A dust bin is lifted out of a floor robot by this folding handle on its cover. With the seals' drag, a pull of 15 N is the worst. The handle turns about two lugs whose inner faces are 62.6 mm apart, with 2.8 mm bores 1.7 mm above the cover. Flat, it must fit under a lid 4.5 mm above the cover, between lid ribs 27 mm ahead of the axis and 7 mm behind it. A fingertip gets under it through a well in the cover, 28 mm wide, from 22.5 mm ahead of the axis to 1 mm behind it. Upright, it leans on stops 1.7 mm behind the axis. It should clip in without a pin or screw. We need 50,000 a year.

The handle has to clip in and lie within 4.5 mm of height. A flat U of PC-ABS, 3.2 mm thick, does both, and is moulded lying, with the parting through its pins.

The pins are part of it: 2.6 mm in diameter, standing 2.4 mm out of arms that are 62 mm apart outside. They go in one after the other. With the first one home, the arms spring together by 64.4 - 62.6 = 1.8 mm as the second passes its lug, or 0.9 mm each. Over their free 17 mm that is a strain of at most 1.5 x 4 x 0.9/17² = 1.9%, and PC-ABS bears about 2.5% once. Both pins at once would bend each arm by 2.1 mm, or up to 4.4%, and could crack it. The worst pull puts 7.5 N on each pin at a lever of about 1.4 mm, or 6 MPa.

The bar is 9.5 mm wide, a broad face for the fingertip that raises it. Upright, it stands on edge and bends with only 15 x 58/4 = 218 N mm on 41 mm³, as its outer edge is half round and its inner corners are rounded, or 5.3 MPa. The finger then pulls on the inner edge, which is only 3.2 mm wide. Square corners would dig into the finger there, so they are rounded by 1 mm, all round the inside of the U. The bar ends 26.5 mm from the axis, just short of the lid's rib, and covers the front of the finger well. The arms' ends are rounded at 1.6 mm about the axis, so they turn past the stops until the arms' flat faces land on them.

CAD program (build123d, mm):

```python
"""Bin handle. A folding bail about x, whose arms spring its pins into the cover's lugs."""

from build123d import *

DRAFT = 0.6
CUT = Mode.SUBTRACT
HANDLE_W = 62
HANDLE_L = 26.5
HANDLE_T = 3.2
HANDLE_ARM = 4
HANDLE_BAR = 9.5
HANDLE_PIN = 2.6
HANDLE_EDGE = 1  # radius along the inside of the U, where the finger pulls


def rectangle(x0, x1, y0, y1, r=0, grow=0):
    with BuildSketch() as sketch:
        with Locations(((x0 + x1) / 2, (y0 + y1) / 2)):
            Rectangle(abs(x1 - x0) + 2 * grow, abs(y1 - y0) + 2 * grow)
        if r:
            fillet(sketch.vertices(), r)
    return sketch.sketch


def slot(length, width, at=(0, 0)):
    with BuildSketch() as sketch:
        with Locations(at):
            SlotOverall(length, width)
    return sketch.sketch


def prism(sketch, z0, z1, draft=DRAFT):
    """The sketch stands at z0 and runs to z1. It narrows on the way by the draft, or widens if that is negative."""
    [face] = sketch.faces()
    solid = Solid.extrude(Pos(0, 0, z0) * face, (0, 0, z1 - z0))
    walls = [f for f in solid.faces() if abs(f.normal_at().Z) < 0.5]
    return solid.draft(walls, Plane((0, 0, z0), z_dir=(0, 0, z1 - z0)), draft) if draft else solid


def across(sketch, x0, x1):
    """A sketch (y, z) drawn out along x."""
    return Plane.YZ.location * prism(sketch, x0, x1, 0)


def axle(y, z, d, x0, x1):
    return Solid.make_cylinder(d / 2, x1 - x0, Plane((x0, y, z), z_dir=(1, 0, 0)))


def pad(sketches, z0, z1, draft=DRAFT, mode=Mode.ADD):
    add([prism(s, z0, z1, draft) for s in (sketches if isinstance(sketches, list) else [sketches])], mode=mode)


def pocket(sketches, z0, z1, draft=DRAFT):
    pad(sketches, z0, z1, draft, CUT)


half, r = HANDLE_W / 2, HANDLE_T / 2
with BuildPart() as handle:
    pad(rectangle(-half, half, -HANDLE_L, 10, 5), -r, r, 0)
    pocket(rectangle(HANDLE_ARM - half, half - HANDLE_ARM, HANDLE_BAR - HANDLE_L, 20, 3), -r, r, 0)
    add(across(slot(HANDLE_L + r, HANDLE_T, ((r - HANDLE_L) / 2, 0)), -half, half), mode=Mode.INTERSECT)
    add([axle(0, 0, HANDLE_PIN, s * half - 2.4, s * half + 2.4) for s in (1, -1)])
    fillet([handle.edges().sort_by_distance((0, HANDLE_BAR - HANDLE_L, z))[0] for z in (r, -r)], HANDLE_EDGE)  # runs on along the arms

result = handle.part
```
